In a feed mill's gearbox this gear turns the upright main shaft. It lies level, above its pinion.

Datum: the shaft's axis, and the height of the pinion's axis.
- The pinion has 8 teeth and turns at 1,580 rpm. The shaft must turn at about 341 rpm.
- The pinion's axis is horizontal and passes 27 mm beside the shaft's, to its right as seen from the pinion's driven end; the hand of the spiral depends on this side. Its teeth lie between 49 and 76 mm from the shaft, measured along the pinion.
- The hub above has a flange face at 42 mm, a Ø82 register that reaches 6 mm down from it, and eight Ø8.5 holes on a 98 mm circle for bolts from above.
- The case leaves a radius of 83 mm.
- Torque is 167 N m, with peaks of 187, four hours a day, in splashed gear oil.

1,000 gears a year, each paired with its own pinion.

Speeds of 1,580 and 341 rpm with an 8-tooth pinion ask for 37 teeth. The offset of 27 mm makes the pair hypoid, whose flanks slide along each other as well as roll. They need a hard skin over a tough core, so I use 20MnCr5, case-hardened and lapped with its pinion.

The pinion's teeth reach from √(27² + 49²) = 56 mm to √(27² + 76²) = 81 mm from the shaft. The crown's teeth therefore run from radius 56 to 80 mm, which keeps 3 mm from the case. At the mean radius of 68 mm they carry 167/0.068 = 2.5 kN. They curve on a 25° spiral, so that one tooth takes over gradually from the next, and their roots are rounded to R1.5.

The blank is turned from thick tube, since the middle is open. Inside the teeth a 12 mm web holds eight M8 threads, one and a half diameters deep. The Ø82 bore and the back face are ground after hardening, because they locate the gear.

CAD program (CadQuery, mm):

```python
"""Crown gear."""

from math import cos, degrees, log, pi, radians, sin, tan
import cadquery as cq

CROWN_TEETH = 37
CROWN_IN, CROWN_MID, CROWN_R, CROWN_BACK, CROWN_WEB = 56, 68, 80, 42, 12
CROWN_BORE, CROWN_PCD, CROWN_BOLTS = 82, 98, 8
SPIRAL = 25
PRESSURE = 20
TOOTH_SHARE = 0.42
ROOT_R = 1.5
TIP_CONE, PITCH_CONE, ROOT_CONE, CLEAR_CONE = 0.273, 0.295, 0.362, 0.014


def radial(angle, r=0):
    """The upright plane that faces outward at that angle, r from the axis."""
    return cq.Plane(origin=polar(r, angle, 0), xDir=polar(1, angle + 90, 0), normal=polar(1, angle, 0))


def polar(r, angle, *z):
    return (r * cos(radians(angle)), r * sin(radians(angle)), *z)


def crown_flank(r, cone, side):
    """The angle of a crown tooth's flank, at radius r on that cone: straight-sided teeth on a logarithmic spiral."""
    half = TOOTH_SHARE * pi / CROWN_TEETH + (cone - PITCH_CONE) * tan(radians(PRESSURE)) / cos(radians(SPIRAL))
    return tan(radians(SPIRAL)) * log(r / CROWN_MID) + side * half


def crown_gap(r):
    """The section of the gap between two crown teeth, square to the radius at r."""
    middle = crown_flank(r, PITCH_CONE, 0) + pi / CROWN_TEETH
    plane = radial(degrees(middle) - 90, r)

    def corner(cone, side):
        turn = 0
        for _ in range(3):
            turn = crown_flank(r / cos(turn), cone, side) + (1 - side) * pi / CROWN_TEETH - middle
        return plane.toWorldCoords((r * tan(turn), cone * r / cos(turn)))

    mouth = TIP_CONE - CLEAR_CONE
    section = cq.Wire.makePolygon(
        [corner(mouth, 1), corner(ROOT_CONE, 1), corner(ROOT_CONE, -1), corner(mouth, -1)], close=True
    )
    root = sorted(section.Vertices(), key=lambda v: v.Z)[-2:]
    return section.fillet2D(ROOT_R, root)


web = CROWN_BACK - CROWN_WEB
gap = cq.Solid.makeLoft([crown_gap(r) for r in range(CROWN_IN - 2, CROWN_R + 3, 7)])
gaps = cq.Workplane("XY").polarArray(0, 0, 360, CROWN_TEETH).eachpoint(lambda loc: gap.moved(loc))

crown = (
    cq.Workplane("XZ")
    .moveTo(CROWN_BORE / 2, web)
    .lineTo(CROWN_IN - 1, web)
    .tangentArcPoint((CROWN_IN, web - 1), relative=False)
    .lineTo(CROWN_IN, CROWN_IN * TIP_CONE)
    .lineTo(CROWN_R, CROWN_R * TIP_CONE)
    .lineTo(CROWN_R, CROWN_BACK - 3)
    .lineTo(CROWN_R - 3, CROWN_BACK)
    .lineTo(CROWN_BORE / 2 + 1, CROWN_BACK)
    .lineTo(CROWN_BORE / 2, CROWN_BACK - 1)
    .close()
    .revolve(360, (0, 0, 0), (0, 1, 0))
    .cut(gaps)
)

bolts = (
    cq.Workplane("XY")
    .polarArray(CROWN_PCD / 2, 0, 360, CROWN_BOLTS)
    .circle(8 / 2)  # M8
    .extrude(CROWN_BACK + 1)
)

result = crown.cut(bolts)
```
